A robot's wrist motor gets its 200 V supply through leads that lie in a flat coil and wind up as the wrist turns ±180°. The coil sits in an open plastic cup. When a painted aluminium cover is pushed over the cup, something has to close the open side and keep the moving leads off the metal.

Depths are from the floor of the cover's bore:
- The bore is 70 mm in diameter.
- The cup's rim ends 0.7 mm from the floor.
- The drum at the centre, which turns with the wrist, ends 1.5 mm from it.
- Part of the floor is cut away by a window 34 mm wide, starting 22 mm from the centre. Leads must not catch there.
- The closure has to stay on the cover while the cover is fitted sideways.
- 1,500 a year.

Only 0.7 mm is free between rim and floor, too little for a moulded lid of usual thickness. A film does the job: 0.5 mm polycarbonate leaves 0.2 mm to the cup and 1 mm to the turning drum.

Polycarbonate insulates, gives the leads a smooth face to slide on, and is stiff enough at this thickness to bridge the part of the window that cuts into the floor.

The disc is 69 mm across, so it drops into the 70 mm bore with 0.5 mm all round and still covers the cup's rim. It has no hole: even 8 mm at the centre would bare the metal floor just where the leads come up through the hollow drum.

An adhesive back holds it to the floor while the cover is pushed on, so it needs no screws or clips in the coil's space. The outline is then a single circle, cut from self-adhesive film with a steel-rule die.

The part in OpenSCAD (millimetres):

```openscad
// Coil shield. z = 0 is the face toward the coil; the adhesive face, at z = 0.5, lies on the floor of the cover's bore.

$fn = 180;

GASKET = 0.5;
CASSETTE_D = 70;
COIL_SHIELD_D = CASSETTE_D - 1;  // a clear film on the floor of the cover's bore, which closes the coil's cup; whole at the centre, where the leads come up

cylinder(d = COIL_SHIELD_D, h = GASKET);
```
